On a robot's turning column, a cable conduit of 40 mm must be held beside the shoulder, just off the casting. This part carries its holder. Measure from the first thread in the casting, in the plane of its pad.

- Column: a flat pad with two M8 threads, 14 mm deep, at (0, 0) and (24, −10). The pad ends at x = −31 and y = −24; beyond it the casting lies 8 to 11 mm lower, and then ends.
- Holder: a plastic block whose foot is 28 mm wide. Two M5 × 20 screws from above, at (−61.7, −63.8) and (−36.3, −16.2), go 15 mm through it.
- The holder's foot should stand 3 to 8 mm above the pad. The conduit's axis is 36 mm above the foot.
- The conduit slides and tugs as the arm moves: allow 100 N in any direction.
- Coolant mist; vibration.
- 1,500 pieces a year.

All four screw points can lie in one plane, so a flat plate does the job without a bend. I cut it by laser from 5 mm S235 and zinc-plate it against the mist.

Its outline is a band drawn round four circles of 13 mm radius, one at each screw. It is therefore nowhere narrower than 26 mm. A pull of 100 N at the holder, 63 mm from the first M8 screw, with another 36 mm of height, bends such a strip with 100 × 99 / (26 × 5² / 6) = 91 MPa at the most, well under the 235 MPa yield.

The two M8 holes are plain, 9 mm. The M5 holes are tapped through the plate, which gives six turns of thread and saves two nuts that would have to be held from below, the inner one in a gap of some 9 mm. The screws reach 5 mm into the plate and end flush with its underside.

The part in CadQuery (millimetres):

```python
"""Conduit plate. Its underside, z = 0, lies on the pad; x and y run from the column's turning axis, which puts the first M8 hole at (38, -148)."""

import cadquery as cq

CLEARANCE = {3: 3.4, 4: 4.5, 5: 5.5, 6: 6.6, 8: 9, 10: 11, 12: 13.5, 20: 22}
DECK_PLATE_Z, DECK_PLATE_SCREWS = 319, [(38, -148), (62, -158)]
HOLDER_SCREWS = [(-27, 0), (27, 0)]
BRACKET = 5
DECK_HOLDER = cq.Location((-11, -188, DECK_PLATE_Z + BRACKET), (0, 0, 62))  # its y runs along the conduit

DECK_HOLDER_SCREWS = [(DECK_HOLDER * cq.Location((u, v, 0))).toTuple()[0][:2] for u, v in HOLDER_SCREWS]

thickness = BRACKET

# A flat outline round the screws
piece = (
    cq.Workplane("XY")
    .polyline([*DECK_PLATE_SCREWS[::-1], *DECK_HOLDER_SCREWS[::-1]])
    .close()
    .offset2D(13, "arc")
    .extrude(thickness)
)

# Clearance holes for the deck plate screws, M5 threads for the holder screws
result = (
    piece.faces(">Z")
    .workplane(origin=(0, 0, thickness))
    .pushPoints(DECK_PLATE_SCREWS)
    .hole(CLEARANCE[8])
    .pushPoints(DECK_HOLDER_SCREWS)
    .hole(5)
)
```
